- Closes the tail of a small research car and carries its switches and charge sockets. 100 a year.
- Datum: z from the floor, x from the middle, and the tail plane. Nothing may stand more than 2.5 mm behind that plane.
- Mounts on the deck's 194 mm wide end: M3 threads at z 119.7, x 0 and ±91.5. The deck's top is at z 128.
- Two snap-in switches, cutout 30 x 22 mm; rockers stand 4 mm proud, and bodies with connectors reach 38 mm inward above the deck.
- One charge jack with an 8 mm thread and a 2 mm flange; one charge socket, body 15.6 x 8.2 mm, M3 threads 25 mm apart.
- Behind it is a stiff bar, x ±82. Its face lies 2.7 mm ahead of the tail plane at z 77 and 13.4 mm at z 54.
- A shoe may push with 200 N.
- Warm air must escape below the deck.

On an upright panel the rockers would stand 4 mm behind the tail. So the middle 114 mm of the top leans forward by 15 degrees as a console, and they stand out only 1.3 mm. Relief cuts beside it free the bend. The upright corners left and right take the charge jack and the charge socket.

One piece of 1.52 mm 5052-H32 does it all, laser-cut, folded and powder-coated; this alloy takes the 1.6 mm bend radius.

Five slots a side let the air out and leave 100 mm of web. That yields at 100 x 1.52² / 6 x 193 MPa = 7.4 Nm, or 123 N at the foot, 60 mm below the top slots. That is too little for a 200 N shoe. The apron therefore leans in by 25 degrees, parallel to the stiff bar and 0.5 mm from it, and rests on it before it bends for good. The last 15 mm at each side has no backing.

The model, in FreeCAD:

```python
"""Rear guard. y = 0 is its outer face, on the tail plane, and the car lies toward -y. z = 0 is the deck's top, 128 mm above the floor."""

import math
import FreeCAD as App
import Part
from FreeCAD import Vector

SHEET = 1.52
BEND_R = 1.6
KNEE = BEND_R + SHEET  # outside radius of a bend
CLEAR = {2.5: 2.9, 3: 3.4, 4: 4.5}  # ISO 273 medium
DECK_HALF = 97
LOWER_Z = 128
GUARD_SCREW_X, GUARD_SCREW_Z = (-91.5, 0, 91.5), 119.7
GUARD_CORNER = 2
REAR_GUARD_Z = (78, 163)
REAR_APRON_ANGLE, REAR_APRON_L = 25, 30
LOUVRE_Z, LOUVRE_PITCH, LOUVRES, LOUVRE_H = 90, 5.3, 5, 3
LOUVRE_X = (40, 87)
CONSOLE_Z, CONSOLE_HALF, CONSOLE_L, CONSOLE_ANGLE, CONSOLE_RELIEF = 133, 57, 34, 15, (2, 3)
SWITCH_AT = (38, 19)
SWITCH_CUTOUT = (30, 22)
JACK_AT = (86, 147)
JACK_D = 8
CHARGE_AT = (-78, 147)
CHARGE_HOLES = 25
XT60_GRIP = (15.6, 14, 8.2)
PRINT_PLAY = 0.3
X = Vector(1, 0, 0)


def block(x, y, z):
    return Part.makeBox(x[1] - x[0], y[1] - y[0], z[1] - z[0], Vector(x[0], y[0], z[0]))


def folded_strip(corners, half):
    """A sheet with an open bend, whose outer face runs through the three corners (y, z), turning clockwise."""
    start, knee, end = [Vector(-half, y, z) for y, z in corners]
    ways = [(knee - start).normalize(), (end - knee).normalize()]
    a, b = [Vector(0, w.z, -w.y) for w in ways]  # inward
    centre = knee + (a + b) * (KNEE / (1 + a.dot(b)))
    middle = (a + b).normalize()
    outer = [centre - d * KNEE for d in (a, middle, b)]
    inner = [centre - d * BEND_R for d in (b, middle, a)]
    inner_end, inner_start = end + b * SHEET, start + a * SHEET
    section = Part.Wire([
        Part.LineSegment(start, outer[0]).toShape(),
        Part.Arc(*outer).toShape(),
        Part.LineSegment(outer[2], end).toShape(),
        Part.LineSegment(end, inner_end).toShape(),
        Part.LineSegment(inner_end, inner[0]).toShape(),
        Part.Arc(*inner).toShape(),
        Part.LineSegment(inner[2], inner_start).toShape(),
        Part.LineSegment(inner_start, start).toShape(),
    ])
    return Part.Face(section).extrude(X * (2 * half))


def polar(length, degrees):
    return length * math.cos(math.radians(degrees)), length * math.sin(math.radians(degrees))


def round_free_corners(guard):
    """The two top and the two bottom corners of a guard."""
    corners = [e for e in guard.Edges if abs(e.Length - SHEET) < 0.01]
    return guard.makeFillet(GUARD_CORNER, corners)


def charge_screws():
    return [(CHARGE_AT[0] + s * CHARGE_HOLES / 2, CHARGE_AT[1]) for s in (1, -1)]


def hole(x, z, d):
    """A round hole through the guard; z is above the floor."""
    return Part.makeCylinder(d / 2, SHEET, Vector(x, 0, z - LOWER_Z), Vector(0, -1, 0))


def louvre(x, z):
    """A slot through the guard, centred at x and z."""
    r = LOUVRE_H / 2
    h = (LOUVRE_X[1] - LOUVRE_X[0]) / 2 - r
    a, b = Vector(x - h, 0, z - r), Vector(x + h, 0, z - r)
    c, d = Vector(x + h, 0, z + r), Vector(x - h, 0, z + r)
    slot = Part.Wire([
        Part.LineSegment(a, b).toShape(),
        Part.Arc(b, Vector(x + h + r, 0, z), c).toShape(),
        Part.LineSegment(c, d).toShape(),
        Part.Arc(d, Vector(x - h - r, 0, z), a).toShape(),
    ])
    return Part.Face(slot).extrude(Vector(0, -SHEET, 0))


low, high = (z - LOWER_Z for z in REAR_GUARD_Z)
(drop, tuck), (rise, lean) = polar(REAR_APRON_L, REAR_APRON_ANGLE), polar(CONSOLE_L, CONSOLE_ANGLE)
bend, gap = CONSOLE_Z - LOWER_Z, CONSOLE_HALF + CONSOLE_RELIEF[0]
root = bend - CONSOLE_RELIEF[1]

guard = folded_strip([(0, high), (0, low), (-tuck, low - drop)], DECK_HALF)
guard = round_free_corners(guard)
guard = guard.cut(block((-gap, gap), (-SHEET, 0), (root, high)))
console = folded_strip([(-lean, bend + rise), (0, bend), (0, root)], CONSOLE_HALF)
guard = guard.fuse(console).removeSplitter()

cuts = []
for s in (1, -1):
    for k in range(LOUVRES):
        cuts.append(louvre(s * sum(LOUVRE_X) / 2, LOUVRE_Z - LOWER_Z + k * LOUVRE_PITCH))
for x, z in [(x, GUARD_SCREW_Z) for x in GUARD_SCREW_X] + charge_screws():
    cuts.append(hole(x, z, CLEAR[3]))
cuts.append(hole(*JACK_AT, JACK_D + PRINT_PLAY))
w, h = XT60_GRIP[0] + 0.6, XT60_GRIP[2] + 0.6
x, z = CHARGE_AT[0], CHARGE_AT[1] - LOWER_Z
cuts.append(block((x - w / 2, x + w / 2), (-SHEET, 0), (z - h / 2, z + h / 2)))

# the switches' cutouts, drawn upright and leaned with the console about its bend
w, h = SWITCH_CUTOUT
for s in (1, -1):
    x, z = s * SWITCH_AT[0], SWITCH_AT[1]
    cutout = block((x - w / 2, x + w / 2), (-SHEET, 0), (z - h / 2, z + h / 2))
    cutout.rotate(Vector(0, 0, 0), X, CONSOLE_ANGLE)
    cutout.translate(Vector(0, 0, bend))
    cuts.append(cutout)

result = guard.cut(cuts)
Part.show(result)
```
